- Bears a removable sole plate on which a patient stands, and passes the load to a force sensor below.
- Datum: centre of the plate; y toward the toe.
- Sole plate: 350 × 174 mm, lies flat on top and must slide off freely.
- Sensor: top ring 150 mm in diameter, with a 40 mm boss 5 mm high and four M8 threads, 18 mm deep, on a 120 mm circle.
- Two release jaws on top, 110 × 24 mm, centred at y = ±194 mm; M6 screws 84 mm apart.
- A sensor barrel M12 × 1 at x = 72, y = −152 mm; for the other foot at x = −72 mm.
- Load: 1,180 N at the sole's end, y = 175 mm.
- It is swung at up to 3.5 g.
- One for each foot, two a year.

The plate overhangs the sensor's ring by 100 mm where the patient's weight may land. In 12.7 mm of 6061-T6, 176 mm wide, that is 1,180 × 100 / 4,730 = 25 MPa and about 0.2 mm of sag. The plate weighs about 2.4 kg. Steel of the same stiffness would be heavier, and this mass is swung at every step.

It is milled from plate, 412 mm long, so that the jaws end flush with it. A reamed 40 mm bore centres it on the sensor. The four M8 heads sink 8.5 mm, half a millimetre under the surface, so the sole lies flat and nothing catches as it slides off.

The jaws' M6 threads go through the full thickness, about twice their diameter. The M12 × 1 thread is cut on both sides, so one plate serves either foot.

The part in OpenSCAD (millimetres):

```openscad
// Footplate.

$fn = 96;

BOTH = [-1, 1];
CLEAR = 9;
SINK = 14;
PROBE_D = 12;
BORE = 40;
SENSOR_PCD = 120;
PLATE_W = 176;
PLATE_L = 412;
PLATE_T = 12.7;
PLATE_R = 15;
SOLE_L = 350;
JAW_L = 24;
JAW_HOLES = 84;
JAW_TAP = 6;
JAW_GAP = 2;
CAM_OVER = 5;
COUPLER_AT = [72, -152];

CAM_Y = SOLE_L / 2 + CAM_OVER;
JAW_Y = CAM_Y + JAW_GAP + JAW_L / 2;
PLATE_SINK = 8.5;
eps = 0.01;

module bolt_circle(pcd, count, start = 45) {
    for (k = [0 : count - 1])
        rotate([0, 0, start + 360 * k / count])
            translate([pcd / 2, 0, 0])
                children();
}

module corners(w, h) {
    for (a = BOTH, b = BOTH)
        translate([a * w / 2, b * h / 2, 0])
            children();
}

module through(d) {
    cylinder(d = d, h = PLATE_T + 2 * eps, center = true);
}

module sunk(d, sink_d, sink) {
    through(d);
    translate([0, 0, PLATE_T / 2 - sink])
        cylinder(d = sink_d, h = sink + eps);
}

module plate_outline() {
    offset(r = PLATE_R)
        square([PLATE_W - 2 * PLATE_R, PLATE_L - 2 * PLATE_R], center = true);
}

module plate() {
    difference() {
        linear_extrude(height = PLATE_T, center = true)
            plate_outline();

        bolt_circle(SENSOR_PCD, 4)
            sunk(CLEAR, SINK, PLATE_SINK);
        through(BORE);
        corners(JAW_HOLES, 2 * JAW_Y)
            through(JAW_TAP);
        // one for each hand
        for (s = BOTH)
            translate([s * COUPLER_AT[0], COUPLER_AT[1], 0])
                through(PROBE_D);
    }
}

plate();
```
